- Guides a press platen on one of its two columns, which are 136 apart.
- Column: hard-chromed steel, 19.97 across.
- Platen: 17 thick, with a 26 H7 bore on the column's axis. Below it, 51 mm stay free at the lowest position.
- Motion: 33.5 mm up and down at 1.5 mm/s, about once a minute, with a little oil wiped on by hand.
- Load: 86 N sideways from the drive's torque, plus some tilting when a workpiece lies off centre. No crimping force passes through it.
- It must not jam if the columns are a few hundredths out of place.
- Dry argon, with occasional electrolyte vapour.
- Quantity: 600 a year.

Slow travel, light load and scarce oil suit plain brass on hard chrome. Pressure is only 86 / (20 × 30) = 0.14 MPa, so a ball bush would add cost and seals for nothing.

Length matters more, since it limits tilt. The platen offers 17, and a shoulder 32 across adds 13 below it, for 30 in all. The shoulder also stops the bush when it is pressed in from underneath. The seat is 26.04, an interference of about 0.04 in the bore.

Pressing closes the seat by some 0.03, so the bush is bored 20.08 to finish near 20.05 inside the platen. Nothing squeezes the shoulder, which stays at 20.08. That leaves 0.08 on the column in the seat and 0.11 in the shoulder: enough to forgive small errors between two columns, at the price of a tilt of up to (0.08 + 0.11) / 2 = 0.095 in 30. Two inner grooves, 2 wide and 21.5 across, store oil. Seat, shoulder and bore are turned in one chucking, so the bore runs true to the seat.

CAD program (build123d, mm):

```python
"""Guide bush."""

from build123d import *

EDGE = 0.5
COLUMN_D = 20
PLATEN_T = 17
BUSH_D, BUSH_DROP, BUSH_SEAT_D, BUSH_PRESS, BUSH_BORE = 32, 13, 26, 0.04, COLUMN_D + 0.08
OIL_GROOVE_D, OIL_GROOVE_W, OIL_GROOVE_ZS = 21.5, 2, (-7, 9)
UP, DOWN = (Align.CENTER, Align.CENTER, Align.MIN), (Align.CENTER, Align.CENTER, Align.MAX)


def annulus(inner, outer, z):
    """The ring between two diameters, at a height."""
    with BuildSketch(Plane.XY.offset(z)) as ring:
        Circle(outer / 2)
        Circle(inner / 2, mode=Mode.SUBTRACT)
    return ring.sketch


with BuildPart() as bush:
    Cylinder(BUSH_D / 2, BUSH_DROP, align=DOWN)
    Cylinder((BUSH_SEAT_D + BUSH_PRESS) / 2, PLATEN_T, align=UP)
    Hole(BUSH_BORE / 2)  # closes by some 0.03 inside the platen when it is pressed in
    chamfer(bush.edges().group_by(Axis.Z)[0] + bush.edges().group_by(Axis.Z)[-1], EDGE)
    for z in OIL_GROOVE_ZS:
        extrude(annulus(COLUMN_D, OIL_GROOVE_D, z), OIL_GROOVE_W, mode=Mode.SUBTRACT)

result = bush.part
```
